A 3.0 mm PVC-jacketed fibre leg has to be fixed to the brass post at the back of its plug. Design the piece that clamps it. Distances are from the adapter's latch plane, negative toward the cord.

The post's knurl is 3.7 mm in diameter from -18.2 to -21.5, then tapers to 2.8 at -22.3. Aramid yarn is spread over it and must hold 100 N. The jacket starts at about -23 and has to be held too, but the 0.9 mm buffered fibre inside must still slide.

Before it is fixed, the piece waits on the jacket while the fibre is glued. A soft boot, 5.6 mm outside, is later pushed over it from the cord side and hooks round its front edge at -18.2. Assembly is by hand tool at a bench. The need is 800,000 a year, so one piece should do both jobs.

One stepped tube does both jobs. It is turned from aluminium 6061-T4, soft enough to close under a hand tool. It is made wide enough to pass over the 3.0 mm jacket, and crimped in place.

Crimped, the front barrel is 4.4 mm outside and 3.7 inside, which clamps the yarn on the knurl. From -22.0 to -23.0 it narrows, following the post's tapered end. The tail is 3.7 mm outside with a 2.7 mm bore, and runs to -26.9. It squeezes the jacket by 0.15 mm a side, a light grip meant to leave the buffer free.

Three grooves in the tail's bore, 0.5 mm wide and 0.1 deep, give the PVC edges to bed into. Both mouths are bevelled, so the front slides over the yarn and the rear does not cut the jacket. The front edge stays square outside as the boot's hook. The yarn's hold needs a pull test.

CAD program (OpenSCAD, mm):

```openscad
// Crimp sleeve, drawn as crimped; it is turned wider, to pass over the jacket.

$fn = 96;

EDGE = 0.15;  // lead-in on the turned pieces
KNURL_D = 3.7;
KNURL_FRONT = -18.2;
SLEEVE_D = 4.4;
TAIL_D = 3.7;
TAIL_BORE = 2.7;
SLEEVE_CONE = -22.0;
TAIL_FRONT = -23.0;
TAIL_END = -26.9;
TEETH = 3;
TOOTH_PITCH = 1.0;
TOOTH_GAP = 0.5;
TOOTH_H = 0.1;

// A solid round the plug's axis, from the corners [x, diameter] of its section.
module turned(corners) {
    rotate([0, 90, 0])
        rotate_extrude()
            polygon([for (c = corners) [c[1] / 2, c[0]]]);
}

// A round length of diameter d.
module rod(start, end, d) {
    translate([start, 0, 0])
        rotate([0, 90, 0])
            cylinder(h = end - start, d = d);
}

d = SLEEVE_D;
bore = KNURL_D;
tail_d = TAIL_D;
tail_bore = TAIL_BORE;

grooves = [for (i = [0 : TEETH - 1]) TAIL_END + (i + 1) * TOOTH_PITCH];

module sleeve() {
    difference() {
        turned([
            [KNURL_FRONT, d], [SLEEVE_CONE, d],
            [TAIL_FRONT, tail_d], [TAIL_END, tail_d],
            [TAIL_END, tail_bore + EDGE], [TAIL_END + EDGE, tail_bore],
            [TAIL_FRONT, tail_bore], [SLEEVE_CONE, bore],
            [KNURL_FRONT - EDGE, bore], [KNURL_FRONT, bore + EDGE]
        ]);
        for (x = grooves)
            rod(x, x + TOOTH_GAP, tail_bore + 2 * TOOTH_H);
    }
}

sleeve();
```
